On each side of a laser cutter's lid, a plate stiffens the cabinet's shoulder and carries the lid's hinge, gas strut, damper and switch. 600 a year.

Positions are (from the cabinet's front, above the floor), in mm:

- It fits inside a 1.5 mm skin whose outer line runs (0, 718), (0, 952), (155, 992), (868.5, 992).
- Hinge bush, 14 outside with a 4 mm long seat, pressed in at (690, 978). The pin pushes up with about 1,030 N as a dropped lid lands.
- Strut boss, 20 across, welded on at (384, 948); 250 N.
- Damper lug, level and 6 thick, 40 long, welded to the face at 620 with its top at 960. It takes 1,200 N down, 11 mm from the face.
- Switch with M12 x 1 thread at (101.3, 959.6).
- The lid passes 3 mm from the face.

Everything the lid does to the cabinet arrives here, and a 1.5 mm skin can't take it. I use a flat, laser-cut S235 plate, 4 mm thick: the length of the bush's seat, and four turns of the switch's thread.

The plate is a band that follows the skin from the sill to the rear, its lower edge 30 mm inside the outer line. Its outer edge lies against the skin for welding.

Above the bush 5.5 mm of metal remains. The landing load shears two such sections: 1,030 / (2 x 5.5 x 4) = 23 MPa. The hole is reamed after cutting, for the press fit.

Two ears deepen the band where parts would miss it. One reaches down to 932 behind the strut's boss. The other reaches 954, so that the damper lug's whole root has plate behind it. Sloping edges lead into both, which avoids sharp notches.

CAD program (OpenSCAD, mm):

```openscad
// Shoulder rim.

$fn = 96;

SILL = 718;
BROW = 952;
TOP = 992;
SLOPE_RUN = 155;
T = 1.5;
TAPPED = 6;
SLOPE = atan2(TOP - BROW, SLOPE_RUN);
RIM_T = 4;
RIM_DEEP = 30;
WALL_Y = 870;
LID_OPEN = 82;
LID_REAR = 710;
LID_RAIL = [40, 20];
LID_PIN = 12;
LID_UNDER = TOP - T - LID_RAIL[1];
LID_Y = LID_REAR - LID_RAIL[0] / 2;
LID_Z = LID_UNDER + T + LID_PIN / 2;
STRUT_L = 305;
STRUT_ARM = 115;
STRUT_DROP = 20;
STRUT_FOOT_Z = 948;
STRUT_TOP = [LID_Y - STRUT_ARM * cos(LID_OPEN) - STRUT_DROP * sin(LID_OPEN),
             LID_Z + STRUT_ARM * sin(LID_OPEN) - STRUT_DROP * cos(LID_OPEN)];
STRUT_FOOT = [STRUT_TOP[0] - sqrt(pow(STRUT_L, 2) - pow(STRUT_TOP[1] - STRUT_FOOT_Z, 2)), STRUT_FOOT_Z];
LID_SENSOR_AT = [100, -18];  // up the slope and under it, where the lower edge of the lid's side passes the switch's middle as the lid's front rises 4
DAMPER_ARM = 70;
DAMPER_STROKE = 13;
STRIKER = 4;
DAMPER_Y = LID_Y - DAMPER_ARM;
DAMPER_TIP = LID_UNDER - STRIKER + DAMPER_STROKE - 1;  // the shut lid leaves 1 of their stroke
DAMPER_CAP = 3;
DAMPER_PROUD = 2.5;
DAMPER_SEAT = DAMPER_TIP - DAMPER_CAP - DAMPER_STROKE - DAMPER_PROUD;
LID_SENSOR = [LID_SENSOR_AT[0] * cos(SLOPE) - LID_SENSOR_AT[1] * sin(SLOPE),
              BROW + LID_SENSOR_AT[0] * sin(SLOPE) + LID_SENSOR_AT[1] * cos(SLOPE)];

function unit(v) = v / norm(v);
function left(v) = unit([-v[1], v[0]]);
function spot(c) = [c[0], c[1]];

// The points of an arc of radius r that rounds corner p.
function arc(before, p, after, r, steps = 24) =
    let (u = unit(before - p),
         v = unit(after - p),
         half = acos(u * v) / 2,
         centre = p + unit(u + v) * r / sin(half),
         start = p + u * r / tan(half) - centre,
         sweep = sign(cross(p - before, after - p)) * (180 - 2 * half))
    [for (i = [0 : steps])
        let (t = sweep * i / steps)
        centre + [start[0] * cos(t) - start[1] * sin(t),
                  start[0] * sin(t) + start[1] * cos(t)]];

// A face through corners [u, v] or [u, v, radius].
module outline(corners) {
    n = len(corners);
    polygon([for (k = [0 : n - 1])
        let (c = corners[k])
        each len(c) == 3
            ? arc(spot(corners[(k + n - 1) % n]), spot(c), spot(corners[(k + 1) % n]), c[2])
            : [c]]);
}

// The line through points, moved to its left.
function shifted(points, by) =
    let (last = len(points) - 1)
    [for (k = [0 : last])
        let (i = max(k, 1),
             j = min(k, last - 1),
             m = left(points[i] - points[i - 1]),
             n = left(points[j + 1] - points[j]))
        points[k] + (m + n) * by / (1 + m * n)];

// The outer line of shoulders and lid, from the rear to the foot of the front.
function roof(rear, low) = [[rear, TOP], [SLOPE_RUN, TOP], [0, BROW], [0, low]];

line = roof(WALL_Y - T, SILL);
outer = shifted(line, T);
inner = shifted(line, RIM_DEEP);
edge = inner[0][1];
y = STRUT_FOOT[0];
z = STRUT_FOOT[1];
low = DAMPER_SEAT - TAPPED;
ear = [
    [y - 45, edge], [y - 16, z - 16, 8], [y + 16, z - 16, 8], [y + 45, edge],
    [DAMPER_Y - 50, edge], [DAMPER_Y - 25, low, 8], [DAMPER_Y + 25, low, 8], [DAMPER_Y + 50, edge]
];

module plate() {
    rotate([90, 0, 90])
        linear_extrude(height = RIM_T, center = true)
            difference() {
                outline(concat(
                    [outer[0], concat(outer[1], 2 * T), concat(outer[2], 2 * T), outer[3]],
                    [inner[3], concat(inner[2], 5), inner[1]],
                    ear,
                    [inner[0]]
                ));
                translate([LID_Y, LID_Z])
                    circle(r = LID_PIN / 2 + 1);
                translate(LID_SENSOR)
                    circle(d = 12);  // M12 x 1
            }
}

plate();
```
